The dry hull splits at its widest circle; this ring is the lower half of that joint. Datum: hull axis and the ring's underside, z = 0.

- Above: a flat ring, 362 mm outside, 276 mm inside, its face at z = 22. Eight M8 studs on a 324 mm circle, first at 22.5° from the bow. Washers 2 mm thick and 16 mm across fill the gap round them.
- Seal: O-ring 283 x 4.
- Below: the ABS hull pan, wall 2.8 mm, outside radius 149.9 at z = 0 and 150.5 at z = 12. It is bonded in.
- Twelve 10 mm posts on a 269 mm circle, first at 15°, push up with 290 N each. Their M4 screws reach z = 12.8.
- Side plates: 2.9 mm tapping screws at x = ±163, y = ±22.
- Bracket legs begin at radius 183, the nuts on their inner faces at 181.5.

Fresh water outside, 0.5 bar. One a year.

The pan is ABS, so the ring is ABS too and one adhesive suits both. A single ring pays for no mould; it is routed from sheet on both sides.

The flange is 20 mm thick. Inside radius 150 a land rises another 2 mm, so the joint closes face to face at the seal while the washers fill the gap outside. The seal's groove is 3.1 mm deep and squeezes the 4 mm cord by 0.9 mm, or 22%. Its inner wall, at radius 141.5, backs the O-ring against the water.

The pan stands in a groove from below, 4.2 mm wide and 12 mm deep, with room for adhesive on both sides of its wall. Between the two grooves 6.9 mm of material remains.

The M8 threads run right through, which is harmless outside the seal. The M4 threads are blind. Each post bears on about 63 mm², so 290 N gives 4.6 MPa.

CAD program (FreeCAD, mm):

```python
"""Lower ring."""

import math
import FreeCAD as App
import Part
from FreeCAD import Vector

PITCH = {2: 0.4, 2.5: 0.45, 3: 0.5, 4: 0.7, 5: 0.8, 6: 1, 8: 1.25}
TAP_DRILL = {2: 1.6, 3: 2.5, 4: 3.3, 5: 4.2, 6: 5, 8: 6.8}
PILOT = 2.3


def sin(angle):
    return math.sin(math.radians(angle))


def cos(angle):
    return math.cos(math.radians(angle))


def polar(r, angle):
    return r * cos(angle), r * sin(angle)


FLANGE_R = 181
LOWER_BORE_R = 129
LOWER_Z = 181
LOWER_T = 20
GASKET_GAP = 2
LAND_R, HULL_RING, HULL_GROOVE = 150, (283, 4), (5.3, 3.1)  # the O-ring, 50 Shore A, lies in a land that closes the gap
PAN_SEAT = 12
PAN_GROOVE_R = (146.5, 150.7)
STUD_R = 162
STUD_COUNT = 8
STUD_ANGLES = [360 / STUD_COUNT * (k + 0.5) - 180 for k in range(STUD_COUNT)]
PAN_Z = 156
PAN_WALL = 2.8
FLOOR_POST_R = 134.5
FLOOR_POST_COUNT = 12
FLOOR_SCREW_L = 35
FLOOR_POSTS_AT = [polar(FLOOR_POST_R, 360 / FLOOR_POST_COUNT * (k + 0.5)) for k in range(FLOOR_POST_COUNT)]
BALLAST_Z = PAN_Z + PAN_WALL
SIDE_PLATE_X = 153
SIDE_PLATE_SCREWS = [(10, -22), (10, 22)]


def rod(d, z0, z1, x=0, y=0):
    return Part.makeCylinder(d / 2, z1 - z0, Vector(x, y, z0))


def drilled(x, y, d, depth, tap=False):
    """A hole drilled upwards from the bottom face, with its drill point."""
    hole = rod(d, -0.5, depth, x, y)
    if tap:
        d, depth = TAP_DRILL[d], depth + 2 * PITCH[d]
        hole = hole.fuse(rod(d, 0, depth, x, y))
    return hole.fuse(Part.makeCone(d / 2, 0, 0.3 * d, Vector(x, y, depth)))


def ring_groove(radii, z0, z1):
    return rod(2 * radii[1], z0, z1).cut(rod(2 * radii[0], z0, z1))


SIDE_PLATE_SCREWS_AT = [(side * (SIDE_PLATE_X + x), y) for side in (-1, 1) for x, y in SIDE_PLATE_SCREWS]
STUD_HOLES = [drilled(*polar(STUD_R, a - 90), 8, LOWER_T + 2.5, tap=True) for a in STUD_ANGLES]
SIDE_PLATE_PILOTS = [drilled(x, y, PILOT, 10) for x, y in SIDE_PLATE_SCREWS_AT]
FLOOR_POST_HOLES = [drilled(x, y, 4, BALLAST_Z + FLOOR_SCREW_L - LOWER_Z + 1.5, tap=True) for x, y in FLOOR_POSTS_AT]
LAND_TOP, HULL_GROOVE_R = LOWER_T + GASKET_GAP, (HULL_RING[0] / 2, HULL_RING[0] / 2 + HULL_GROOVE[0])

part = rod(2 * FLANGE_R, 0, LOWER_T)
part = part.fuse(rod(2 * LAND_R, LOWER_T, LAND_TOP))
part = part.cut(rod(2 * LOWER_BORE_R, 0, LAND_TOP)).removeSplitter()
part = part.cut(ring_groove(HULL_GROOVE_R, LAND_TOP - HULL_GROOVE[1], LAND_TOP))
part = part.cut(ring_groove(PAN_GROOVE_R, 0, PAN_SEAT))
part = part.cut(STUD_HOLES + SIDE_PLATE_PILOTS + FLOOR_POST_HOLES)

result = part.removeSplitter()
Part.show(result)
```
